Middle plate of a cross slide. Datum: centre of its four lower rail blocks; x along the upper slide, y along the lower; mm.

- Lower blocks: centres x±150, y±63; M5 on 32 x 36, 7 deep.
- Nut housing below: M6 x4/36, y−34/−16; dowels 6 x20, y−44/−16.
- Upper rails, 400 long: y±63, M5 at 60; edge pins 6 x±150, y−76.
- Upper screw: motor bracket M6 x−237/−291, y±38, its motor face at x−303; tail block M6 x225, y±35.
- Upper stops: M10 x±227, y60/90.
- Cable lid: hangs on the end at x−303, M6 at y±70.
- Bed stops, 54 wide, meet the edges y±105 at x102.
- The bed's window, x−11 to 51, y−134 to −30 at travel 0, must stay covered against wire ends while the plate travels y−55 to +15. Felt 8 wide on the bed closes the 30 up to the plate, round x−11 to 51, y−134 to 12.
- Load: 2000 N down, 4200 N along; 11 kN along when a slide runs into a stop, at the upper stops 40 above the plate. 30 a year.

Two crossed pairs of rails need one flat, parallel plate between them. I mill it from a ground blank of S235, 20 thick, with the upper rails' threads and datum pins cut in one set-up.

The stops and the screw's ends set the main outline: 210 deep, and 543 long from the motor's face to just past the tail block. Taken as a beam between lower blocks 300 apart, the plate bends about 0.04 mm under 2000 N at its middle, and the upper rails stiffen it further. A blow on an upper stop lands 50 above the plate's mid-plane and bends it with 11 kN x 50 mm = 550 N m. If only the 54 of its width at the stop carried that on to the lower block, it would see 153 MPa from bending and 10 from the thrust, 163 in all, about 70% of what S235 yields at.

With the plate at +15, a straight front edge would leave 44 mm of the bed's window open. A deeper plate would run into the bed stop. So a tongue 84 wide reaches 48 beyond the edge, passes beside the stop and still covers the window by 4 at that end, which is half the felt's width.

Screws into the lower blocks are sunk 6, which leaves 14 under their heads, so an M5 x 20 enters the block by 6 of its 7.

CAD program (CadQuery, mm):

```python
"""Saddle. Its tongue keeps the window of the Y nut covered."""

import math
import cadquery as cq

SIDES = (-1, 1)


def pair(half, middle=0):
    return (middle - half, middle + half)


def row(count, pitch, middle=0):
    return [middle + (k - (count - 1) / 2) * pitch for k in range(count)]


def grid(xs, ys):
    return [(x, y) for x in xs for y in ys]


def moved(points, x=0, y=0):
    return [(p[0] + x, p[1] + y) for p in points]


PITCH = {3: 0.5, 4: 0.7, 5: 0.8, 6: 1, 8: 1.25, 10: 1.5, 12: 1.75, 16: 2}
CORE = {3: 2.5, 4: 3.3, 5: 4.2, 6: 5, 8: 6.8, 10: 8.5, 12: 10.2, 16: 14}
CLEARANCE = {3: 3.4, 4: 4.5, 5: 5.5, 6: 6.6, 8: 9, 10: 11, 12: 13.5}
COUNTERBORE = {3: 6.5, 4: 8, 5: 10, 6: 11, 8: 15, 10: 18, 12: 20}
PRESS = 0.02
DRILL_POINT = 140
RAIL_W = 20
RAIL_PITCH = 60
BLOCK_ACROSS = 32
BLOCK_ALONG = 36
DATUM_H, DATUM_PIN, DATUM_PINS_ALONG = 3, (6, 12), pair(150)
HEAD_X = 80
X_RANGE = (-85, 35)
Y_RANGE = (-55, 15)
STAGE_X, STAGE_Y, SLIDE_T = HEAD_X + sum(X_RANGE) / 2, 533, 20
Y_RAIL_XS = pair(150)
Y_BLOCK_YS = pair(63)
X_RAIL_YS = Y_BLOCK_YS
X_RAIL_L = 400
SADDLE_D, SLIDE_BUFFER, SLIDE_STOP = 210, (40, 12, 16), (54, 26, 60)  # a buffer's diameter, height and stud; a stop's width, depth and height
X_STOP_Y = 75
X_DATUM_PINS = grid(DATUM_PINS_ALONG, [X_RAIL_YS[0] - (RAIL_W + DATUM_PIN[0]) / 2])
MOTOR_FACE = 88
BRACKET_SCREWS = (pair(38), (22, 76))
TAIL_T = 20
TAIL_SCREWS = pair(35)
X_SCREW_L = 430
X_SHOULDER = -160
Y_SCREW_X = 75
Y_NUT_Y = 483
Y_NUT_SCREWS = (pair(16), (16, 34))
Y_NUT_DOWELS = (6, 34)
Y_NUT_NECK = 24
TONGUE_W = 84
LID_SCREWS = pair(70)
COLUMN_W = 284
DOWEL = (6, 24)


def blind_hole(diameter, depth, angle=DRILL_POINT):
    """A cutter that ends in the drill's point; depth is that of the full diameter."""
    r = diameter / 2
    point = r / math.tan(math.radians(angle / 2))
    return (
        cq.Workplane("XZ")
        .polyline([(0, 0), (r, 0), (r, -depth), (0, -depth - point)])
        .close()
        .revolve(360, (0, 0, 0), (0, 1, 0))
    )


def tap(size, depth):
    """A cutter for a blind tapped hole, drilled three pitches deeper."""
    thread = cq.Workplane("XY").circle(size / 2).extrude(-depth)
    return thread.union(blind_hole(CORE[size], depth + 3 * PITCH[size]))


def placed(cutter, plane, points):
    """The cutter at each point of a workplane."""
    solid = cutter.val()
    return plane.pushPoints(points).eachpoint(lambda loc: solid.moved(loc), True)


def rail_holes(length):
    return row(int((length - 20) // RAIL_PITCH) + 1, RAIL_PITCH)


def spread(middles, span):
    """A pair of holes about each middle."""
    return [v for middle in middles for v in pair(span / 2, middle)]


X_STOP_HOLES = [
    (HEAD_X - STAGE_X + side * (COLUMN_W / 2 + SLIDE_BUFFER[1] + SLIDE_STOP[1] / 2) + end, y)
    for side, end in zip(SIDES, X_RANGE)
    for y in pair(15, X_STOP_Y)
]
SADDLE_BLOCK_HOLES = grid(spread(Y_RAIL_XS, BLOCK_ACROSS), spread(Y_BLOCK_YS, BLOCK_ALONG))
SADDLE_END = X_SHOULDER - STAGE_X - MOTOR_FACE
SADDLE_NUT_HOLES = moved(grid(*Y_NUT_SCREWS), Y_SCREW_X - STAGE_X, Y_NUT_Y - STAGE_Y)
SADDLE_NUT_DOWELS = moved(grid([0], Y_NUT_DOWELS), Y_SCREW_X - STAGE_X, Y_NUT_Y - STAGE_Y)
SADDLE_TAIL_HOLES = grid([X_SHOULDER + X_SCREW_L + TAIL_T / 2 - STAGE_X], TAIL_SCREWS)
SADDLE_BRACKET_HOLES = grid([X_SHOULDER - STAGE_X - z for z in BRACKET_SCREWS[1]], BRACKET_SCREWS[0])

far_end = X_SHOULDER - STAGE_X + X_SCREW_L + TAIL_T + 5
front, back = pair(SADDLE_D / 2)
left, right = pair(TONGUE_W / 2, Y_SCREW_X - STAGE_X)
tip = Y_NUT_Y - Y_NUT_NECK + Y_RANGE[0] - 5 - Y_RANGE[1] - STAGE_Y - 4

# plate with its tongue
piece = (
    cq.Workplane("XY")
    .polyline([
        (SADDLE_END, front), (left, front), (left, tip), (right, tip),
        (right, front), (far_end, front), (far_end, back), (SADDLE_END, back),
    ])
    .close()
    .extrude(-SLIDE_T)
    .edges("|Z and (<X or >X or <Y)")
    .fillet(3)
    .edges(cq.selectors.BoxSelector((left - 1, front - 1, -SLIDE_T - 1), (right + 1, front + 1, 1)))
    .fillet(12)
)

# through holes, from the top
top = cq.Workplane("XY")
piece = (
    top.add(piece.val())
    .pushPoints(SADDLE_BLOCK_HOLES).cboreHole(CLEARANCE[5], COUNTERBORE[5], 6)
    .pushPoints(SADDLE_NUT_HOLES).cboreHole(CLEARANCE[6], COUNTERBORE[6], 9)
    .pushPoints(SADDLE_NUT_DOWELS).hole(DOWEL[0])
    .pushPoints(SADDLE_TAIL_HOLES + SADDLE_BRACKET_HOLES).hole(6)
    .pushPoints(X_STOP_HOLES).hole(10)
)

# blind holes for the X rails, their datum pins and the lid
end_face = cq.Workplane(cq.Plane(origin=(SADDLE_END, 0, -SLIDE_T / 2), xDir=(0, 1, 0), normal=(-1, 0, 0)))
pin_hole = blind_hole(DATUM_PIN[0] - PRESS, DATUM_PIN[1] - DATUM_H + 2)
piece = (
    piece
    .cut(placed(tap(5, 13), cq.Workplane("XY"), grid(rail_holes(X_RAIL_L), X_RAIL_YS)))
    .cut(placed(pin_hole, cq.Workplane("XY"), X_DATUM_PINS))
    .cut(placed(tap(6, 10), end_face, grid(LID_SCREWS, [0])))
)

result = piece
```
